A servo reads its position from a potentiometer that lies in line with the output gear. This small part joins the two.

- Potentiometer shaft: 1.5 mm diameter, 1.1 mm over its flat, pointing up, entering from below. It reaches 3.25 mm into the gear's socket, flatted all that way.
- Output gear: hardened steel, lowered over the part from above. It has a blind socket for it, at most 4.5 mm across and 4 mm deep. The socket's outline follows yours.
- The two axes may lie 0.15 mm apart in any direction, and the shaft must not be loaded sideways by this.
- Any angular play becomes an error of position, so there should be none.
- It must be impossible to fit the gear half a turn out.
- The torque is only the potentiometer's friction; motion is slow, up to 190 degrees.
- 50,000 a year, one per servo.

An offset without side load calls for an Oldham slider: free along one direction in the gear, and along the other on the shaft. Acetal slides well on steel, and a part this small is moulded.

The body is 3.4 mm wide and 2.9 mm long. One end is round and the other square, so the gear goes on one way only. The gear's socket is drawn out by 0.15 mm each way along the flanks. The bore is a D drawn out by the same amount across them, so together they take up an offset in any direction.

Sliding fits alone would leave angular play. Ribs standing 0.03 mm proud take it out: two on each flank, and two on the flat of the bore. They give a little as the parts go together. They also drag: the slider moves only once their friction is overcome, so the shaft still carries that much side load. Here the part as drawn misses the brief, and the ribs must be lower. Have the mould cut for ribs 0.01 mm proud, and deepen their grooves only until the play is gone. Some drag will stay, since ribs that leave no play must press. Measure it on the first mouldings, against what the potentiometer's maker allows.

A cone at the foot of the bore leads the shaft in, and the top edge is chamfered to find the socket. Between the cone and the chamfer, at least 0.8 mm of plastic remains round the bore.

The model, in build123d:

```python
"""Coupler. An Oldham slider: it keys the potentiometer's shaft to the output gear and takes up their offset"""

from build123d import *

PLAY = 0.05  # keeps the top of the cone inside the flat of the bore
LEAD_IN, SEAT_LEAD_IN = 0.3, 0.2
CRUSH, CRUSH_R = 0.03, 0.25  # how far the ribs stand proud, and their radius
RELIEF = 0.2
COUPLER_W, COUPLER_FLAT, COUPLER_L, COUPLER_R = 3.4, 1.2, 2.9, 0.3
DRIFT, COUPLER_RIB_PITCH = 0.15, 0.7  # the coupler slides so far each way: along x in the gear, along y on the shaft
POT_SHAFT_D = 1.5
POT_FLAT = 1.1
RISING = (Align.CENTER, Align.CENTER, Align.MIN)


def edges_at(part, z):
    return part.edges().filter_by(lambda e: abs(e.bounding_box().min.Z - z) < 1e-3 and e.bounding_box().size.Z < 1e-3)


def coupler_outline(drift=0):
    """Round at one end and square at the other, so that coupler and socket go together one way only"""
    with BuildSketch(mode=Mode.PRIVATE) as outline:
        with Locations((-drift, 0)):
            Circle(COUPLER_W / 2)
            Rectangle(COUPLER_W, 2 * COUPLER_W, align=(Align.MIN, Align.CENTER), mode=Mode.SUBTRACT)
            Rectangle(COUPLER_FLAT + 2 * drift, COUPLER_W, align=(Align.MIN, Align.CENTER))
        fillet(outline.vertices().group_by(Axis.X)[-1], COUPLER_R)
    return outline.sketch


def flatted_shaft(drift=0):
    """The potentiometer's D-section, with its flat toward +x; drift draws it out along y."""
    with BuildSketch(mode=Mode.PRIVATE) as section:
        if drift:
            SlotCenterToCenter(2 * drift, POT_SHAFT_D, rotation=90)
        else:
            Circle(POT_SHAFT_D / 2)
        with Locations((POT_FLAT - POT_SHAFT_D / 2, 0)):
            Rectangle(POT_SHAFT_D, 2 * POT_SHAFT_D, align=(Align.MIN, Align.CENTER), mode=Mode.SUBTRACT)
    return section.sketch


with BuildPart() as coupler:
    extrude(coupler_outline(), COUPLER_L)
    chamfer(edges_at(coupler, COUPLER_L), SEAT_LEAD_IN)
    # Crush ribs take out the angular play: two on each side, and two on the flat of the bore
    with Locations(((COUPLER_FLAT - COUPLER_R) / 2, 0)), GridLocations(COUPLER_RIB_PITCH, COUPLER_W + 2 * (CRUSH - CRUSH_R), 2, 2):
        Cylinder(CRUSH_R, COUPLER_L - 2 * LEAD_IN, align=RISING)
    with BuildSketch():
        add(flatted_shaft(DRIFT))
        with Locations((POT_FLAT - POT_SHAFT_D / 2 + CRUSH_R - CRUSH, 0)), GridLocations(0, COUPLER_RIB_PITCH, 1, 2):
            Circle(CRUSH_R, mode=Mode.SUBTRACT)
    extrude(amount=COUPLER_L, mode=Mode.SUBTRACT)
    Cone(POT_SHAFT_D / 2 + RELIEF, POT_FLAT - POT_SHAFT_D / 2 - PLAY, 2 * LEAD_IN, align=RISING, mode=Mode.SUBTRACT)

result = coupler.part
```
